In the two largest joints of a robot arm, this part holds the motor's stator behind the reducer; 400 are needed a year. From the reducer's rear face, which has a 115 mm pilot 2 mm high and four M4 threads on a 131 mm circle, the stator (115 mm outside, 40 long) starts at 12.5 mm, and its windings stand out 6.5 mm at each end. A 40 × 52 × 7 mm bearing for the rotor shaft lies from 62 to 69 mm, followed by a 2 mm wave washer and a 90 mm brake with four M4 screws on an 80 mm circle. The motor gives 9 N m at its peak, the brake 10. Heat must pass to a housing rib, 10 mm thick with a 139.6 mm bore, level with the reducer's face; it runs round only half the seat, as the housing's branch cuts the rest away. Four board pillars, a plug and the motor's leads sit on the brake side.

Stator, bearing and reducer must share one axis, and heat has to get out. A turned cup in 6061-T6 does both.

One 115 mm bore centres the seat on the reducer's pilot and takes the bonded stator, so no second fit adds error. It ends in a step that stops the stator. The barrel is 123 mm outside, a 4 mm wall; 10 N m is nothing to it.

The flange is 10 mm thick, like the rib, and 139.4 mm across, which leaves a 0.1 mm film for heat paste.

The end wall is 11 mm: 7 for the bearing, 2 for the washer and 2 in front. The bearing's bore runs straight through without a shoulder. Its outer ring can float against the washer, and the reducer alone locates the shaft. Tapped holes for brake, pillars and plug, and through holes for the leads, are drilled in this wall.

CAD program (build123d, mm):

```python
"""Large motor seat. The reducer's rear face lies at z = 77, and z points toward the brake."""

import math
from dataclasses import dataclass
from functools import cache
from build123d import *

FLARE_STUB = 8
CAP_PLATE = 3
BEARING_WIDTH, SEAT_WALL, BOARD = 7, 11, 1.6
WAVE = 2
SHAFT_FLAT = 0.6
BOARD_BORE = 27


@dataclass(frozen=True)
class Plug:
    name: str
    size: tuple  # what stands out of its socket, with the solder cups or crimps: length, width, height
    pitch: float  # of its two cores
    core: float  # diameter of a core, or of the bus cable

    axis = property(lambda p: BOARD + p.size[2] / 2)


@dataclass(frozen=True)
class Port:
    """A socket that lies on a drive board. Its cable leaves at an angle, on a line that passes the axis at a distance."""
    plug: Plug
    angle: float
    across: float
    mouth: float  # along that line: the socket's mouth, the cable's tie, and where it goes down to the branch
    tie: float
    down: float = 0

    def at(self, along, aside=0, z=0):
        return Rot(0, 0, self.angle) * Pos(along, self.across + aside, z)


XT90 = Plug("XT90", (17, 21, 10.4), 10.9, 4.6)
PH = Plug("PH", (3, 17.8, 5.6), 0, 4)
SKEW = -10  # of the power socket toward the branch, and of the board's flat


@dataclass(frozen=True)
class Size:
    """One size of joint. z runs along its axis from the middle of the seam ring to the cap, and its branch points along x."""
    name: str
    radius: float  # of the barrel
    seam: float  # from the crossing of barrel and branch to either seam ring
    back: float  # from the crossing to the cap's face
    band: float  # width of the seam ring
    cap_circle: float  # radius of the cap's screws
    flare: tuple  # tube fitting: where its collar and its cone end
    wall: float
    spigot: float  # radius of what enters a socket
    radial: tuple  # screws round a socket: count, thread, length
    cap: tuple  # radius and depth of the cap's spigot, lug height, thread, screw length
    gear: int  # frame size of the strain wave unit
    ratio: int
    flange: tuple  # its flange: diameter, thickness, bolt circle, count, thread, screw length
    case: tuple  # its case: diameter, length before and behind the flange's seat
    output: tuple  # its output: diameter, bolt circle, count, thread, screw length
    hub: tuple  # its wave generator: diameter, bolt circle, thread, screw length
    stator: tuple  # diameter, bore, stack, end winding, bare rim
    seat: tuple  # motor seat: diameter, bolt circle, thread, screw length
    shaft: tuple  # rotor shaft: bore, bearing seat, rotor seat
    brake: tuple  # diameter, length, bolt circle, thread, screw length
    rings: tuple  # outer diameters of the two encoder rings
    rib: float  # thickness of the rib that takes the motor's heat to the housing; joints with one have a heat block too
    board: tuple  # radius, its flat toward the branch, the pillars' radius and angle
    plug: tuple  # the motor's: distance from the axis, pitch of its contacts, width, height of the board's header, and where its leads come up
    lead: float  # diameter of a motor lead
    rating: tuple  # N m that the gear bears on average and at peak, degrees a second
    shaft_ports: tuple  # power and bus, toward the hollow shaft
    branch_ports: tuple

    mouth = property(lambda s: s.band / 2)
    lip = property(lambda s: s.band / 2 - 1)  # end of a socket, and the reducer's output face
    floor = property(lambda s: -s.band / 2 - 1)  # of a socket
    neck = property(lambda s: s.spigot - 3)
    web = property(lambda s: s.band / 2 + 1)  # of the output flange
    fitting_end = property(lambda s: s.flare[1] + FLARE_STUB)
    top = property(lambda s: s.seam + s.back - CAP_PLATE)
    cap_floor = property(lambda s: s.top - s.cap[1])
    lug_z = property(lambda s: s.cap_floor - s.cap[2])
    shoulder = property(lambda s: s.lip + s.case[1])  # where the reducer's flange seats
    shoulder_end = property(lambda s: s.shoulder + 2.5 * s.flange[4] + 1)
    rear = property(lambda s: s.shoulder + s.case[2])
    hub_end = property(lambda s: s.rear + 3)
    rotor_z = property(lambda s: s.hub_end + 2 * s.hub[2] + 0.5)
    stator_end = property(lambda s: s.rotor_z + 1 + s.stator[2])
    seat_end = property(lambda s: s.stator_end + s.stator[3] + 1 + SEAT_WALL)
    brake_end = property(lambda s: s.seat_end + s.brake[1])
    ring_end = property(lambda s: s.brake_end + 5)
    board_z = property(lambda s: s.brake_end + 9.5)
    bearing_z = property(lambda s: s.seat_end - WAVE - BEARING_WIDTH)
    ring_seat = property(lambda s: s.shaft[1] / 2 - SHAFT_FLAT - 0.1)  # radius of the shaft under the motor's encoder ring
    seat_flange = property(lambda s: s.rib or s.seat[2])
    seat_fit = property(lambda s: s.case[0] / 2 - 0.2)  # the rib's bore
    block_x = property(lambda s: 13 - s.plug[0])
    gear_bore = property(lambda s: s.shaft[0] / 2 + 2)  # radius of the way through the reducer: an anvil backs the shaft's pilot there while bearing and encoder ring are pressed on
    collar = property(lambda s: s.gear_bore + 1)  # radius of the cable tube's collar, which is sunk in the reducer's output
    tube = property(lambda s: s.shaft[0] / 2 - 0.5)  # outer radius of the cable tube
    tube_bore = property(lambda s: s.tube - 1 - s.gear // 30 * 0.5)
    board_bore = property(lambda s: min(s.tube_bore + 2.5, BOARD_BORE / 2))
    branch = property(lambda s: frame((s.seam, 0, s.seam), z=(1, 0, 0), x=(0, 0, -1)))


LARGE = Size("Large", 92, 108, 98, 16, 68, (28, 95), 6, 83, (16, 5, 16), (87, 6, 12, 4, 16), 40, 120, (170, 14, 158, 12, 6, 25), (140, 30, 40), (118, 88, 12, 8, 20),
             (72, 62, 4, 10), (115, 87, 40, 6.5, 2.5), (123, 131, 4, 16), (36, 40, 50), (90, 22, 80, 4, 30), (68, 50), 10, (70, 65, 55, 45), (53, 5.7, 12, 16, 50), 4, (586, 802, 120),
             (Port(XT90, -90, 0, -39, -19), Port(PH, 90, 0, -33, -21)), (Port(XT90, SKEW, 24, 38, 58, 75), Port(PH, 0, -17, 42, 54, 75)))
PITCH = {3: 0.5, 4: 0.7, 5: 0.8, 6: 1, 8: 1.25, 10: 1.5, 12: 1.75}
CLEARANCE = {3: 3.4, 4: 4.5, 5: 5.5, 6: 6.6, 8: 9, 10: 11, 12: 13.5}
PASTE = 0.1
RACE = 0.005
DRILL_POINT = 0.3  # height of a 118 degree point, by the diameter


def frame(origin, z, x):
    return Location(Plane(origin, x_dir=x, z_dir=z))


def on_circle(radius, count, z, start=0.0, down=False):
    """Places on a bolt circle; their z points out of the face."""
    return [Rot(0, 0, start + k * 360 / count) * Pos(radius, 0, z) * Rot(180 * down, 0, 0) for k in range(count)]


@dataclass(frozen=True)
class Holes:
    """Like holes. Each place lies on the face, with z pointing out of it."""
    places: list
    d: float
    depth: float
    tap: bool = False
    blind: bool = False
    ream: bool = False
    pitch: float = 0  # of a fine thread
    sink: float = 0  # diameter of a countersink
    bore: tuple = ()  # diameter and depth of a counterbore

    lead = property(lambda h: h.pitch or PITCH[h.d])
    core = property(lambda h: round(h.d - h.lead + 0.001, 1) if h.tap else h.d)
    drill_depth = property(lambda h: h.depth + (3 * h.lead if h.tap and h.blind else 0))

    def outline(self):
        r = self.d / 2
        if self.sink:
            points = [(0, 1), (self.sink / 2 + 1, 1), (r, r - self.sink / 2)]
        elif self.bore:
            points = [(0, 0), (self.bore[0] / 2, 0), (self.bore[0] / 2, -self.bore[1]), (r, -self.bore[1])]
        else:
            points = [(0, 0), (r, 0)]
        points.append((r, -self.depth))
        if self.blind and self.tap:
            points += [(self.core / 2, -self.depth), (self.core / 2, -self.drill_depth)]
        return points + [(0, -self.drill_depth - self.blind * DRILL_POINT * self.core)]


def clear(places, thread, depth, **more):
    return Holes(places, CLEARANCE[thread], depth, **more)


def tapped(places, thread, depth, **more):
    return Holes(places, thread, depth, tap=True, **more)


def bevelled(outline):
    """An outline with its chamfers: a third number at a corner is the chamfer there."""
    points = []
    for k, corner in enumerate(outline):
        here = Vector(corner[:2])
        for other in (outline[k - 1], outline[(k + 1) % len(outline)]) if len(corner) > 2 else ():
            spot = here + (Vector(other[:2]) - here).normalized() * corner[2]
            points.append((spot.X, spot.Y))
        if len(corner) == 2:
            points.append(corner)
    return points


def spun(outline):
    """The solid of an (r, z) outline about the z axis."""
    return Solid.revolve(Face(Wire.make_polygon([(r, 0, z) for r, z in bevelled(outline)])), 360, Axis.Z)


def half_section(outline, blends=()):
    """The sketch of an (r, z) outline. blends: corners that are rounded, each with its radius."""
    with BuildSketch(mode=Mode.PRIVATE) as half:
        with BuildLine():
            Polyline(*bevelled(outline), close=True)
        make_face()
        for corner, radius in blends:
            fillet(half.vertices().sort_by_distance(corner)[0], radius)
    return half.sketch


def turned(outline, mode=Mode.ADD, blends=()):
    """Revolves an (r, z) outline in the part that is being built."""
    revolve(Plane.XZ * half_section(outline, blends), Axis.Z, mode=mode)


def drilled(*groups):
    """Cuts holes in the part that is being built."""
    for holes in groups:
        add([spun(holes.outline()).moved(place) for place in holes.places], mode=Mode.SUBTRACT)


def motor_seat_outline(s):
    """The bearing's bore runs through, so that the reducer alone locates the shaft along its axis."""
    r, room, bearing, flange = s.stator[0] / 2, s.stator[0] / 2 - s.stator[4], s.shaft[1] / 2 + 6 + RACE, s.seat_fit - PASTE
    wall, step = s.seat_end - SEAT_WALL, s.rear + s.seat_flange
    return [(r, s.rear, 0.5), (flange, s.rear, 0.3), (flange, step, 0.5), (s.seat[0] / 2, step), (s.seat[0] / 2, s.seat_end, 0.5), (bearing, s.seat_end, 0.4), (bearing, wall), (room, wall), (room, s.stator_end), (r, s.stator_end)]


def pillar_places(s, z):
    *_, radius, angle = s.board
    return [Rot(0, 0, a) * Pos(radius, 0, z) for a in (angle, 180 - angle, 180 + angle, -angle)]


def plug_length(s):
    return 5 * s.plug[1] + 2


def plug_screws(s, z):
    radius, y = s.seat[0] / 2 - 4.5, plug_length(s) / 2 + 4
    return [Pos(-math.sqrt(radius ** 2 - y ** 2), side * y, z) for side in (-1, 1)]


def lead_places(s, z, columns=(-2, 0, 2)):
    """Under the motor's plug; the phases come up in its first, third and fifth column, the winding's thermistor in the second."""
    return [Pos(-s.plug[4], k * s.plug[1], z) for k in columns]


def motor_seat_holes(s):
    return [clear(on_circle(s.seat[1] / 2, 4, s.rear, 45, down=True), s.seat[2], s.seat_flange), tapped(on_circle(s.brake[2] / 2, 4, s.seat_end, 45), s.brake[3], SEAT_WALL),
            tapped(pillar_places(s, s.seat_end) + plug_screws(s, s.seat_end), 3, 7, blind=True), Holes(lead_places(s, s.seat_end), s.lead + 0.5, SEAT_WALL), Holes(lead_places(s, s.seat_end, [-1]), 2, SEAT_WALL)]


@cache
def make_motor_seat(s):
    with BuildPart() as seat:
        turned(motor_seat_outline(s))
        drilled(*motor_seat_holes(s))
    return seat.part


result = make_motor_seat(LARGE)
```
